Someone sets a pipe stand's height by turning a nut by hand. Two of these parts, on opposite sides, are what the hand takes hold of.

- Datum: the nut's upright axis. The nut is steel, 50.8 mm in diameter.
- Each side of the nut has a round, flat-bottomed seat, 19.5 mm in diameter, its floor 23 mm from the axis. The part is fixed there for good.
- Turning the empty head takes about 1.4 N·m.
- The part must also take a careless 300 N push at its outer end.
- Most users wear work gloves, but some do not.
- Nothing limits the reach within 200 mm of the axis.
- 2,000 are needed each year.

Plain 19 mm round bar fits the seat with 0.5 mm of play and fills a gloved hand. It is S355, to weld to the nut, sawn from bright bar and powder-coated after welding.

The length is 129.5 mm, so the outer end is 152.5 mm from the axis. With the hand at about 140 mm, 1.4 N·m takes only 10 N. A longer rod would gain nothing worth having.

The careless push bends the rod most where it leaves the nut: 300 N × 127 mm = 38 N·m, and over 673 mm³ that is 57 MPa, far below yield.

The outer end is faced and given a 1 mm chamfer for the hand. The inner end stays as sawn, because it goes into the weld.

CAD program (CadQuery, mm):

```python
"""Handle rod. Its inner end, on the seat's floor 23 mm from the nut's axis, is z = 0, and z runs outward along the rod."""

import cadquery as cq

ROD_D, HANDLE_SPAN, ROD_CHAMFER = 19, 305, 1
SEAT_AT = 23
ROD_L = HANDLE_SPAN / 2 - SEAT_AT

result = (
    cq.Workplane("XY")
    .circle(ROD_D / 2)
    .extrude(ROD_L)
    .faces(">Z")
    .edges()
    .chamfer(ROD_CHAMFER)
)
```
